This is the driven half of a spring-loaded split pinion that rolls a robot's forearm without backlash. It turns a 101-tooth wheel of module 1.5 at 120 mm centres. It carries 11 N m continuously and 32 N m at the peak, in grease, both ways.

Datum: the pinion's rear end. It sits on a 25 mm shaft with a 6 × 18 mm key, 2.5 mm proud, between washers at 0 and 23 mm. The wheel's teeth span 6 to 20 mm. The loose half, 3.9 mm thick with a 38 mm bore, runs on your part behind its teeth, held by a 1.75 mm retaining ring. Five 6 mm pins stand 8.1 mm out of it at 30 mm radius: four, near 0°, 90°, 180° and 270°, push on springs 8 mm across and 16.5 mm long when free; the one at 45° limits the wind-up. A 4 mm fitting pin passes at 36 mm radius, 225°. 400 a year.

Centres of 120 mm and 101 teeth leave 59 teeth here, 91.5 mm over the tips. 42CrMo4 is turned and hobbed, and the teeth are induction hardened for wear while the core stays tough.

The toothed rim is 10 mm wide, from 10 to 20 mm; with the loose half it fills the wheel's face. Behind it a ground hub of 37.96 mm carries the loose half with 0.1 to 0.2 mm of end play, and has the ring's groove. The springs lie in four milled pockets, 23.5 mm long and 8.2 mm deep: the pins clear the bottom by 0.1 mm and 1.8 mm of floor remains. One end of each pocket is squared, as a flat seat for its spring. The stop pin has a 6.5 mm hole, 0.25 mm of play a side. A reamed 4 mm hole takes the fitting pin.

At the peak the key bears 32 / 0.0125 = 2,560 N on 2.5 × 12 mm, or 85 MPa.

CAD program (build123d, mm):

```python
"""R pinion."""

import math
from itertools import accumulate
from typing import NamedTuple
from build123d import *

X, Y, Z = Vector(1, 0, 0), Vector(0, 1, 0), Vector(0, 0, 1)
PITCH = {3: 0.5, 4: 0.7, 5: 0.8, 6: 1.0, 8: 1.25, 10: 1.5, 12: 1.75, 14: 1.5, 20: 1.5}
DRILL_POINT = 140
LEAD_IN = 0.5


class Cut(NamedTuple):
    """A machined feature. Its spots lie on the finished face, up points at the tool, and stock is the metal above the spots.
    drill, tap, ream, bore and seat (a bore that fits) have a diameter as size, ring two, pocket and face a width, a height and a corner radius."""
    kind: str
    name: str
    up: Vector
    spots: list
    size: object
    depth: float
    stock: float = 0


class Scissor(NamedTuple):
    """The four springs of a split gear. Each lies in a pocket of one half, at radius, and pushes on a pin of the other half.
    At the radius line_up a hole passes through both halves: the fitter's pin in it holds their teeth in line until they are in mesh."""
    radius: float
    across: float
    wire: float
    coils: int
    free: float
    fitted: float
    pin: tuple
    corner: float
    line_up: float

    @property
    def seat(self):
        """Half the length of a pocket, which takes the pin and the free spring."""
        return (self.free + self.pin[0] + 1) / 2

    @property
    def pins(self):
        """The springs' pins, and last the stop pin, which keeps the halves wound up while they are out of mesh."""
        return [*quartered(self.radius, self.fitted + self.pin[0] / 2 - self.seat), polar(self.radius, 45)]


class Turned(NamedTuple):
    """A round piece as steps (diameter, length) from z = 0 up, outside and in the bore. Its edges are broken by edge."""
    outside: list
    inside: list = ()
    edge: float = 0.5

    @property
    def length(self):
        return sum(length for _, length in self.outside)


class Teeth(NamedTuple):
    module: float
    count: int
    start: float
    width: float
    backlash: float = 0.08


def along(up, x=0, y=0, z=0, across=None):
    """A frame at a point, with its z along up."""
    return Location(Plane((x, y, z), across or (Y if abs(up.X) > 0.5 else X), up))


def polar(radius, angle):
    return radius * math.cos(math.radians(angle)), radius * math.sin(math.radians(angle))


def quartered(x, y):
    return [(x, y), (-y, x), (-x, -y), (y, -x)]


def oblong(x0, x1, y0, y1, radius=0):
    return [(x0, y0, radius), (x1, y0, radius), (x1, y1, radius), (x0, y1, radius)]


KEYS = {8: (2, 1.2), 14: (5, 3), 16: (5, 3), 19: (6, 3.5), 25: (6, 3.5)}  # DIN 6885 keys by shaft: width, depth in the shaft; 25 takes the next smaller key, for its thin hub
R_PINION_TEETH = Teeth(1.5, 59, 10, 10)
CIRCLIP = (36, 44, 1.75)  # DIN 471 for a 38 shaft, in a groove 1.85 wide
R_PINION = Turned([(37.96, 4.15), (CIRCLIP[0], CIRCLIP[2] + 0.1), (37.96, 4), (91.5, 10), (36, 3)], [(25, 23)], 0.3)
R_SPRINGS = Scissor(30, 8, 1.4, 5, 16.5, 13, (6, 12), 3, 36)
SPRING_PLAY, STOP_PIN_PLAY, LINE_UP_PIN = 0.2, 0.25, 4


def outline(corners, plane=Plane.XY):
    """A sketch through corners (x, y), each rounded if it has a radius as well."""
    points, runs = [Vector(c[0], c[1]) for c in corners], []
    for k, (corner, point) in enumerate(zip(corners, points)):
        back, onward = (points[k - 1] - point).normalized(), (points[(k + 1) % len(points)] - point).normalized()
        if corner[2:] and corner[2]:
            half = math.acos(back.dot(onward)) / 2
            reach, sag = corner[2] / math.tan(half), corner[2] / math.sin(half) - corner[2]
            runs.append([point + back * reach, point + (back + onward).normalized() * sag, point + onward * reach])
        else:
            runs.append([point])
    edges = []
    for run, after in zip(runs, runs[1:] + runs[:1]):
        edges += [Edge.make_three_point_arc(*run)] if run[1:] else []
        edges.append(Edge.make_line(run[-1], after[0]))
    return plane * Face(Wire(edges))


def disc(diameter, plane=Plane.XY, at=(0, 0)):
    return plane * Pos(*at) * Face(Wire.make_circle(diameter / 2))


def level(z):
    return Plane.XY.offset(z)


def rod(diameter, z0, z1, at=(0, 0)):
    return Solid.make_cylinder(diameter / 2, z1 - z0, Plane((*at, z0)))


def spun(corners):
    """A solid about z from its half section (radius, z)."""
    return Solid.revolve(outline(corners, Plane.XZ), 360, Axis.Z)


def drilled(cut):
    """Diameter and full depth of the drill for a drilled, tapped or reamed hole."""
    if cut.kind == "tap":
        return round(cut.size - PITCH[cut.size] + 0.01, 1), cut.depth + 2 * PITCH[cut.size]
    return (cut.size - 0.2, cut.depth + 1) if cut.kind == "ream" else (cut.size, cut.depth)


def cutter(cut):
    """The room that a cut leaves, about its spot."""
    top = cut.stock + 0.01
    if cut.kind in ("pocket", "face"):
        wide, high, radius = cut.size
        return Solid.extrude(outline(oblong(-wide / 2, wide / 2, -high / 2, high / 2, min(radius, min(wide, high) / 2 - 0.001)), level(-cut.depth)), Z * (cut.depth + top))
    if cut.kind == "ring":
        return spun(oblong(cut.size[0] / 2, cut.size[1] / 2, -cut.depth, top))
    radius = cut.size / 2
    if cut.kind == "bore":
        return rod(cut.size, -cut.depth, top)
    if cut.kind == "seat":
        return spun([(0, top), (radius + LEAD_IN, top), (radius + LEAD_IN, 0), (radius, -LEAD_IN), (radius, -cut.depth), (0, -cut.depth)])
    drill, deep = drilled(cut)
    mouth = [(radius, top)] if cut.kind == "drill" else [(radius, top), (radius, -cut.depth), (drill / 2, -cut.depth)]
    return spun([(0, top), *mouth, (drill / 2, -deep), (0, -deep - drill / 2 / math.tan(math.radians(DRILL_POINT / 2)))])


def machine(cuts):
    """Takes faces, seats and holes out of the part that is being built."""
    add([along(cut.up, *spot) * cutter(cut) for cut in cuts for spot in cut.spots], mode=Mode.SUBTRACT)


def stairs(steps):
    """The corners (radius, z) of a row of steps."""
    ends = [0, *accumulate(length for _, length in steps)]
    return [(diameter / 2, z) for (diameter, _), z0, z1 in zip(steps, ends, ends[1:]) for z in (z0, z1)]


def half_section(piece):
    """The corners (radius, z) of a turned piece, up the outside and down the bore, with its edges broken."""
    points, corners = [Vector(*p) for p in stairs(piece.outside) + stairs(piece.inside or [(0, piece.length)])[::-1]], []
    for k, point in enumerate(points):
        back, onward = points[k - 1] - point, points[(k + 1) % len(points)] - point
        if point.X and onward.cross(back).Z > 0 and min(back.length, onward.length) > 1.5 * piece.edge:
            corners += [point + back.normalized() * piece.edge, point + onward.normalized() * piece.edge]
        else:
            corners.append(point)
    return [(round(p.X, 3), round(p.Y, 3)) for p in corners]


def tooth_flank(module, count, backlash):
    """Points (radius, angle from the tooth's middle) up one involute flank, of 20 degrees."""
    pitch, pressure = module * count / 2, math.radians(20)
    base, root, tip = pitch * math.cos(pressure), pitch - 1.25 * module, pitch + module
    half = (math.pi * module / 2 - backlash) / 2 / pitch + math.tan(pressure) - pressure
    radii = [max(base, root) + (tip - max(base, root)) * share for share in (0, 0.4, 1)]
    flank = [(r, math.degrees(half - math.tan(math.acos(base / r)) + math.acos(base / r))) for r in radii]
    return [(root, flank[0][1])] * (root < base) + flank


def toothed(flank, count, place):
    """The outline of a gear; place gives the point for a radius and an angle."""
    edges = []
    for k in range(count):
        rise, fall = ([place(r, 360 * k / count + way * a) for r, a in flank[::-way]] for way in (-1, 1))
        edges += [Edge.make_line(*rise[:2])] * (len(flank) > 3) + [Edge.make_three_point_arc(*rise[-3:]), Edge.make_line(rise[-1], fall[0]), Edge.make_three_point_arc(*fall[:3])]
        edges += [Edge.make_line(*fall[-2:])] * (len(flank) > 3) + [Edge.make_line(fall[-1], place(flank[0][0], 360 * (k + 1) / count - flank[0][1]))]
    return Face(Wire(edges))


def gear_outline(teeth):
    return toothed(tooth_flank(teeth.module, teeth.count, teeth.backlash), teeth.count, lambda r, a: Vector(*polar(r, a), teeth.start))


def tooth_gaps(teeth):
    return Face(disc(teeth.module * (teeth.count + 4), level(teeth.start)).outer_wire(), [gear_outline(teeth).outer_wire()])


def keyway_reach(bore):
    width, depth = KEYS[bore]
    return bore / 2 + width - depth + 0.2


def keyway(bore, z=0):
    return outline(oblong(0, keyway_reach(bore), -KEYS[bore][0] / 2, KEYS[bore][0] / 2), level(z))


def scissor_pockets(springs, z):
    """The pockets in the half of a split gear that lies above z, each with a flat seat across its end, and the hole in which the stop pin has its play."""
    wide, deep, cutter_across = springs.across + 2 * SPRING_PLAY, springs.across + SPRING_PLAY, 2 * springs.corner
    shapes = (("spring pocket", 0, (wide, 2 * springs.seat)), ("spring seat", springs.corner + SPRING_PLAY - springs.seat, (springs.across + cutter_across, cutter_across + 2 * SPRING_PLAY)))
    return [*(Cut("pocket", name, -Z, [(*spot, z) for spot in quartered(springs.radius, y)[k::2]], (*size[::1 - 2 * k], springs.corner), deep) for name, y, size in shapes for k in (0, 1)),
            Cut("drill", "play for the stop pin", -Z, [(*springs.pins[-1], z)], springs.pin[0] + 2 * STOP_PIN_PLAY, deep + 3)]


def line_up_hole(springs, z, thick):
    return Cut("ream", "line-up hole", -Z, [(*polar(springs.line_up, 225), z)], LINE_UP_PIN, thick + 1)


R_PINION_CUTS = [*scissor_pockets(R_SPRINGS, R_PINION_TEETH.start), line_up_hole(R_SPRINGS, R_PINION_TEETH.start, R_PINION_TEETH.width)]
piece = R_PINION
cuts = R_PINION_CUTS
teeth = R_PINION_TEETH
keyed = True

with BuildPart() as part:
    revolve(outline(half_section(piece), Plane.XZ), Axis.Z)
    if teeth:
        extrude(tooth_gaps(teeth), teeth.width, Z, mode=Mode.SUBTRACT)
    if keyed:
        extrude(keyway(piece.inside[0][0]), piece.length, Z, mode=Mode.SUBTRACT)
    if cuts:
        machine(cuts)

result = part.part
```
